Two of these tell a vending machine that its coin bin is running low: metal coins lying across both close a circuit.

Datum: the floor of a bed in the bin's sloping side, 0.6 mm up from the bed's low end, on its centreline. The bed rises 27.5° and is 19.7 mm long and 10.2 mm wide; its floor lies 0.7 mm under the slope that coins slide on.

- Beside the bed, on the right as one looks up the slope, centred 6.5 mm from the centreline, an upright slot of 3.92 x 0.96 mm runs from 7.7 to 11.6 mm level from the datum. It leaves the plastic 1.4 mm below the datum.
- Over the slot, and open to the bed, is a recess with upright walls. Its floor lies 1 mm under the bed's floor at the same slope, from 6.6 to 11.9 mm level from the datum and from 4.8 to 7.2 mm from the centreline.
- The contact must reach a leaf spring 17 mm below the datum, which presses up with 0.9 N. The bin slides 9 mm down a 25° slope onto it, many times in its life.
- It stays in the bin when that is lifted off.
- Dusty air, 0 to 50 °C. 100,000 a year.

Coins have to touch the plate, so it is 1 mm thick in the 0.7 mm deep bed and stands 0.3 mm proud. It measures 19 x 10 mm with 1 mm corners. Brass C260 blanks and bends well, and nickel plating keeps the contact faces from tarnishing.

One strip makes plate and lead. A blade turns down from the plate's long edge round a 1 mm inside radius and hangs plumb through the slot. It is 4 mm wide and 1 mm thick, so it presses in with 0.08 and 0.04 mm of interference. A 0.3 mm barb catches 0.2 mm under the plastic and keeps the contact in when the bin comes off.

The blade's end slants 15 degrees and its corners are rounded to 0.6 mm, so it rides up onto the leaf spring as the bin slides home.

The model, in OpenSCAD:

```openscad
/*
Level contact. The origin is the datum; x runs up the bed and z stands square to its floor, so the model lies 27.5 degrees from level.

DECK, RAMP and the places BLADE_X and BLADE_BOSS_Z are in the whole machine's frame, where z is plumb.
*/

$fn = 96;
eps = 0.01;

PLAY = 0.2;
SLOPE = 25;
DECK_Z = 87;
RAMP_X = 42;
RAMP_Z = 76;
RAMP_SLOPE = 27.5; // the bin's sloping side, steeper than coins can lie on
CONTACT_L = 19;
CONTACT_W = 10;
CONTACT_T = 1;
CONTACT_R = 1;
CONTACT_SUNK = 0.7;
BLADE_X = 50;
BLADE_W = 4;
BLADE_R = 0.6;
BLADE_RAMP = 15;
BLADE_DIP = 4.5; // the blade's end dips 4.5 mm under the slope that the bin slides down
BLADE_BARB = 0.3;
BLADE_BOSS_Z = 74;

// Frames: x, z and the angle by which x rises
DECK = [0, DECK_Z, -SLOPE];
RAMP = [RAMP_X, RAMP_Z, RAMP_SLOPE];
CONTACT = concat(point(RAMP, [0, -CONTACT_SUNK]), RAMP_SLOPE);

function turn(p, a) = [p[0] * cos(a) - p[1] * sin(a), p[0] * sin(a) + p[1] * cos(a)];

// From a frame to the machine, and back
function point(frame, p) = [frame[0], frame[1]] + turn(p, frame[2]);
function inverse(frame, p) = turn(p - [frame[0], frame[1]], -frame[2]);

function arc(centre, r, from, to) =
    let (n = ceil(abs(to - from) * $fn / 360))
    [for (i = [0:n]) let (a = from + (to - from) * i / n) centre + r * [cos(a), sin(a)]];

BLADE_ROOT = (BLADE_X - point(CONTACT, [0, -CONTACT_T])[0]) / cos(RAMP_SLOPE);
BLADE_ROOT_W = BLADE_W / cos(RAMP_SLOPE);
WIPER_X = (BLADE_X + BLADE_R + (BLADE_DIP - BLADE_R) * sin(SLOPE)) / cos(SLOPE);

// A level contact's blade, along its plate and square to it: it hangs plumb, its barb catches under the bin's plastic, and its slanted end rides onto the leaf spring.
function blade_corners() =
    let (
        low = point(DECK, [WIPER_X, BLADE_R - BLADE_DIP])[1] - BLADE_R * tan(45 + BLADE_RAMP / 2),
        high = low + BLADE_W * tan(BLADE_RAMP),
        catch = BLADE_BOSS_Z - PLAY,
        edge = concat(
            [[0, catch], [-BLADE_BARB, catch], [0, catch - 8 * BLADE_BARB]],
            arc([BLADE_R, low + BLADE_R * tan(45 + BLADE_RAMP / 2)], BLADE_R, 180, 270 + BLADE_RAMP),
            arc([BLADE_W - BLADE_R, high + BLADE_R * tan(45 - BLADE_RAMP / 2)], BLADE_R, 270 + BLADE_RAMP, 360)
        )
    )
    concat(
        [[BLADE_ROOT, eps - CONTACT_T], [BLADE_ROOT, -CONTACT_T]],
        [for (p = edge) inverse(CONTACT, [BLADE_X, 0] + p)],
        [[BLADE_ROOT + BLADE_ROOT_W, -CONTACT_T], [BLADE_ROOT + BLADE_ROOT_W, eps - CONTACT_T]]
    );

module plate() {
    linear_extrude(CONTACT_T)
        translate([CONTACT_R, CONTACT_R - CONTACT_W / 2])
            offset(r = CONTACT_R)
                square([CONTACT_L - 2 * CONTACT_R, CONTACT_W - 2 * CONTACT_R]);
}

module bend() {
    translate([BLADE_ROOT, -CONTACT_W / 2, -CONTACT_T])
        rotate([90, 0, 90])
            linear_extrude(BLADE_ROOT_W)
                polygon(concat(
                    arc([0, 0], 2 * CONTACT_T, 180, 90),
                    [[eps, 2 * CONTACT_T], [eps, CONTACT_T]],
                    arc([0, 0], CONTACT_T, 90, 180)
                ));
}

module blade() {
    translate([0, -CONTACT_W / 2 - CONTACT_T, 0])
        rotate([90, 0, 0])
            linear_extrude(CONTACT_T)
                polygon(blade_corners());
}

union() {
    plate();
    bend();
    blade();
}
```
